A whole arm of a desktop robot hangs on one servo, and this wall holds that servo at the side of the trunk. Taking the servo's shaft where it leaves the case's outer face as datum (mm), the case is 20.1 wide and runs from 10 above to 30 below, with 2 mm screws 13 below, 7.5 either side, and 27 below in the middle; a 20 mm horn turns 1.55 outside that face, the trunk's front and rear plates have their inner faces 20 ahead and behind and send M2 screws in from outside, 7 inboard at 3 above and 29 below, and the deck's underside lies 16.5 above, with M2 screws from the top 6 inboard and 12 ahead and behind. The servo can stall at 1.67 N m, and 2,000 walls are needed a year.

Servo, two plates and deck all meet here, so the wall is a shallow tray: 1.5 mm 5052-H32, laser-cut, with three flanges bent inward to meet the front plate, rear plate and deck.

The screws come from outside and 1.5 mm of aluminium is too thin for a lasting M2 thread, so each flange has two 4.2 mm holes for clinch nuts. The flanges reach 13.5 mm in from the wall's outside, which leaves sheet round every nut.

The horn's back runs only 1.55 mm from the case. Under it, a 1.5 mm wall would leave 0.05 mm, so I cut a 21.5 mm hole and let the 20 mm horn turn over it.

Three screws hold the servo. At stall the worst of them, 9.3 mm from the middle of the group, carries about 1,670 x 9.3 / 243 = 64 N. The wall is symmetrical fore and aft, so the same piece turned round serves the other side.

The part in OpenSCAD (millimetres):

```openscad
// Side wall. Carries a shoulder servo; drawn on the left, with x outward and z up. The servo's shaft leaves the case's outer face at (51, 0, 73).

$fn = 96;
eps = 0.01;

SHEET = 1.5;  // brackets and frame; every inside bend radius equals the thickness
BEND = 2 * SHEET;  // outside radius of a bracket's bend
RELIEF = 1.2;  // with 1 more, the gap between the end of a side flange and the top bend
HORN_ROOM = 21.5;  // diameter that is kept free round a turning horn
M2_CLEAR = 2.4;
NUT_HOLE = 4.2;
SERVO_FACE = 20;
HORN_PCD = 14;
MOUNT = 20;  // from the shaft to the middle of the case's own hole circle
NEAR_HOLE = MOUNT - HORN_PCD / 2;
FAR_HOLE = MOUNT + HORN_PCD / 2;
CORNER_HOLE = 7.5;
WALL_SCREWS = [[NEAR_HOLE, CORNER_HOLE], [NEAR_HOLE, -CORNER_HOLE], [FAR_HOLE, 0]];
HALF_WIDTH = 52.5;
DECK_Z = 91;
SHOULDER_Z = 73;
FRAME_TOP = DECK_Z - SHEET;
WALL_BOTTOM = 35;
WALL_FLANGE_X = 39;  // flanges
FRAME_SCREW_X = 44;
FRAME_SCREW_Z = [44, 76];
DECK_SCREW = [45, 12];

half = SERVO_FACE - BEND;
top = FRAME_TOP - BEND;
root = HALF_WIDTH - BEND;
high = top - RELIEF - 1;
middle = (WALL_BOTTOM + high) / 2;
lap = 1;  // how far a bend runs into the flats on both sides of it

function arc(r, from, to) =
    [for (i = [0 : $fn / 4]) let (a = from + (to - from) * i * 4 / $fn) r * [cos(a), sin(a)]];

// A quarter bend round the x axis, from a flat below to a flange along +y.
module fold(width) {
    rotate([90, 0, 90])
        linear_extrude(width, center = true)
            polygon(concat(
                [[lap, BEND]], arc(BEND, 90, 180), [[-BEND, -lap]],
                [[-SHEET, -lap]], arc(SHEET, 180, 90), [[lap, SHEET]]
            ));
}

module tab(width, length, radius) {
    hull() {
        translate([-width / 2, 0]) square([width, eps]);
        for (side = [1, -1])
            translate([side * (width / 2 - radius), length - radius]) circle(radius);
    }
}

module holes(d, points) {
    for (p = points) translate(p) circle(d = d);
}

// A flange with its bend; y runs away from the bend, z points out of the bracket.
module flange(width, length, nuts) {
    fold(width);
    translate([0, 0, SHEET])
        linear_extrude(SHEET)
            difference() {
                tab(width, length, 2);
                holes(NUT_HOLE, nuts);
            }
}

module wall() {
    translate([HALF_WIDTH - SHEET, 0, 0])
        rotate([90, 0, 90])
            linear_extrude(SHEET)
                difference() {
                    translate([-half, WALL_BOTTOM]) square([2 * half, top - WALL_BOTTOM]);
                    holes(HORN_ROOM, [[0, SHOULDER_Z]]);
                    holes(M2_CLEAR, [for (s = WALL_SCREWS) [s[1], SHOULDER_Z - s[0]]]);
                }

    translate([root, 0, top])
        rotate([0, 0, 90])
            flange(2 * half, root - WALL_FLANGE_X,
                   [for (side = [1, -1]) [side * DECK_SCREW[1], root - DECK_SCREW[0]]]);

    for (side = [1, -1])
        translate([root, side * half, middle])
            rotate([-90 * side, 0, 0])
                rotate([0, 0, 90])
                    flange(high - WALL_BOTTOM, root - WALL_FLANGE_X,
                           [for (z = FRAME_SCREW_Z) [side * (middle - z), root - FRAME_SCREW_X]]);
}

wall();
```
